On the right front shoulder (right as seen from ahead) of a spraying drone's glass-filled nylon body, a lid must close the ribbed top over an arm hinge and carry an antenna mast with a round foot of 26 mm, whose lead goes down through its middle. Taking the mast's axis as datum, x outward along the arm and y aft, the shoulder's flat top has corners at (35, -30), (35, 32), (-41, 60), (-25, 27) and (-22, -49), the first two cut off by 5 mm, with M3 threads at (0, ±22); the body's wall rises along the three inner corners, where the pockets between the ribs start about 0.3 mm from it and do not drain, and bolt heads come to about 1 mm below the top. When the drone is folded, a rear arm's 40 mm tube lies over the shoulder's outer part, 4 mm above the top and 23 mm from the mast's axis. It is out in rain, sun and spray, carries only the light mast, and 5,000 are needed a year.

With bolt heads only 1 mm below, nothing may hang from the underside, so the lid is a flat plate that rests on the shoulder's edges and ribs. It is 2.5 mm thick, which leaves 1.5 mm under the folded arm, and injection moulded in PA6-GF30 like the shoulder, so the two move together with heat and damp. The outline follows the shoulder and stays 0.6 mm off the body's wall. Left empty, that gap would open a slit of 0.2 to 0.4 mm to the pockets below, and rain and spray would collect there; so a bead of neutral silicone is pressed into it, all along the wall, once the lid is screwed down. The bead has to be cut before the lid can come off.

A ring 2 mm high, 32 mm outside and 27 mm inside at its mouth, narrows to 26.3 mm at its floor and so centres the mast's foot, and a 6 mm hole passes its lead. The ring alone would not hold the mast down, so its foot is bonded to the roughened and degreased floor of the ring, all round the lead, with a two-part epoxy suited to nylon, which must cure fully before the drone flies. A broken mast is therefore changed together with its lid. Two M3 screws in 3.4 mm holes, 44 mm apart on either side of the ring, hold the lid. The flat underside also lets a plain plate close the mould and puts the gate mark out of sight. The edges lean 5°, which helps release and sheds water.

CAD program (FreeCAD, mm):

```python
"""Right lid, in the airframe's axes: z is up, y aft, and the underside lies at z = 634.
The mast's axis, the brief's datum, stands at x = 182.2, y = -221.0; the brief's x runs along the arm, 23 degrees from x toward -y."""

import math
import FreeCAD as App
import Part
from FreeCAD import Vector

PIVOT_OFFSET = 22
PIVOT_X, PIVOT_Y = 203.5, 204
FRONT_Z = 600
FRONT_SWEEP = 23
FACE_X = 22
SHOULDER_HALF = 34
SHOULDER_TOP = FRONT_Z + SHOULDER_HALF
FRONT_ROOTS = [(168, -150), (170, -186), (142.2, -257.6)]
LID_T, LID_CENTRE, LID_SCREWS, ANTENNA_HOLE = 2.5, (-13, -2), [(-13, -24), (-13, 20)], 6

UP = Vector(0, 0, 1)


def tan(angle):
    return math.tan(math.radians(angle))


def inset(outline, by):
    """The outline, which runs counterclockwise, with each side moved inward."""
    inward = [UP.cross(b - a).normalize() for a, b in zip(outline, outline[1:] + outline[:1])]
    return [p + (m + n) * (by / (1 + m.dot(n))) for p, m, n in zip(outline, inward[-1:] + inward, inward)]


def prism(outline, height, draft):
    """An outline extruded upward, narrowing by its draft on the way."""
    foot = outline
    top = [p + UP * height for p in inset(outline, height * tan(draft))]
    walls = [[foot[k - 1], foot[k], top[k], top[k - 1]] for k in range(len(outline))]
    faces = [Part.Face(Part.makePolygon(points + points[:1])) for points in [foot, top] + walls]
    return Part.makeSolid(Part.makeShell(faces))


def post(at, d, height, draft, direction=UP):
    """A round boss or core pin, narrowing by its draft on the way."""
    return Part.makeCone(d / 2, d / 2 - height * tan(draft), height, at, direction)


def hole(at, d):
    return Part.makeCylinder(d / 2, 5, at)


def eased(outline, cut, *which):
    """The outline with some corners cut off."""
    points = []
    for k, p in enumerate(outline):
        if k in which:
            near = (outline[k - 1], outline[(k + 1) % len(outline)])
            points += [p + (q - p).normalize() * cut for q in near]
        else:
            points.append(p)
    return points


FRONT_HINGE = App.Placement(Vector(PIVOT_X, -PIVOT_Y, FRONT_Z), App.Rotation(UP, -FRONT_SWEEP))
FRONT_HINGE = FRONT_HINGE * App.Placement(Vector(0, -PIVOT_OFFSET, 0), App.Rotation())


def in_plan(x, y):
    """A point of the hinge's frame, at the height of the lid's underside."""
    return FRONT_HINGE.multVec(Vector(x, y, SHOULDER_HALF))


def shoulder_outline(into):
    """A shoulder in plan; its root reaches that far into the housing's wall."""
    roots = [Vector(x - into, y, SHOULDER_TOP) for x, y in FRONT_ROOTS]
    return eased([in_plan(FACE_X, -32), in_plan(FACE_X, 30)] + roots, 5, 0, 1)


centre = in_plan(*LID_CENTRE)
lid = prism(shoulder_outline(-0.6), LID_T, 5)  # silicone fills the gap to the body's wall
lid = lid.fuse(post(centre + UP * LID_T, 32, 2, 10)).removeSplitter()  # seat of an antenna mast, whose foot is bonded to its floor
lid = lid.cut(post(centre + UP * (LID_T + 2), 27, 2, 10, -UP))
for at in LID_SCREWS:
    lid = lid.cut(hole(in_plan(*at), 3.4))
lid = lid.cut(hole(centre, ANTENNA_HOLE))  # for the mast's lead

result = lid.removeSplitter()
Part.show(result)
```
